Radio noise must not escape where two metal fibre receptacles pass through a module's metal housing. Design the seal that closes this opening electrically; one per module, 100,000 a year.

Take the midpoint between the receptacle axes as datum. The receptacles are tubes of 2.9 mm diameter, centred 3.125 mm to either side. The seal sits in a slot in the upper housing, just in front of the receptacles' flanges. At its closed top the slot is 1.8 mm long along the tubes; the flanges, 4.2 mm in diameter and 1 mm thick, share it and leave the seal 0.8 mm. Seen along the tubes, the slot is 12.0 mm wide, flared to 12.4 mm, at its open lower edge, 2.75 mm below the datum, and 10.6 mm wide at its closed top, 2.6 mm above. The flat lower housing then closes the open edge. The seal goes onto the tubes first and drops into the slot with them. It must touch both tubes and both housing halves all round, from 0 to 70 °C.

Contact all round needs a soft material that conducts, so this is silicone filled with nickel and graphite. It is a flat outline with two holes, cut from 0.8 mm sheet with a steel-rule die; the sheet's thickness fills the length that the flanges leave.

The outline follows the slot's wedge but is 0.2 mm larger on every side: 12.4 mm wide at the bottom, 11.0 mm at the top and 5.75 mm high. Because the slot narrows upward, the piece enters loosely and tightens only over the last of its travel. Closing the lower housing then squeezes the bottom edge by 0.2 mm. Silicone changes shape but hardly shrinks: the piece has 44 mm³ and the space in front of the flanges at least 38 mm³, as the slot lengthens towards its open edge, so at most 6 mm³ bulges into the 33 mm³ or more left free beside the flanges.

The holes are 2.8 mm for the 2.9 mm tubes, so they stretch on and keep contact. Corners of 0.5 mm radius suit the die.

CAD program (CadQuery, mm):

```python
"""EMI gasket."""

import cadquery as cq

CARD_Z = 2.25
SEAM_Z = CARD_Z
CORNER_R = 0.5
PLAY = 0.1
PORT_PITCH = 6.25
AXIS_Z = 5
PORT_YS = (-PORT_PITCH / 2, PORT_PITCH / 2)  # transmit, receive
SLEEVE_D = 2.9
CEILING_Z = 7.6
SLOT_WS, GASKET_T, GASKET_SQUEEZE = (12, 10.6), 0.8, 0.2  # the gasket drops into a wedge, and closing the shells squeezes its rim
GASKET_HOLE = SLEEVE_D - PLAY


def gasket_corners():
    """Its x runs down from the optical axis."""
    rim = [(AXIS_Z - z, width / 2 + GASKET_SQUEEZE) for z, width in zip((SEAM_Z - GASKET_SQUEEZE, CEILING_Z + GASKET_SQUEEZE), SLOT_WS)]
    return rim + [(x, -y) for x, y in rim[::-1]]


gasket = (
    cq.Workplane("XY")
    .polyline(gasket_corners())
    .close()
    .extrude(GASKET_T)
    .edges("|Z")
    .fillet(CORNER_R)
    .faces(">Z")
    .workplane(origin=(0, 0, 0))
    .pushPoints([(0, y) for y in PORT_YS])
    .hole(GASKET_HOLE)
)

result = gasket
```
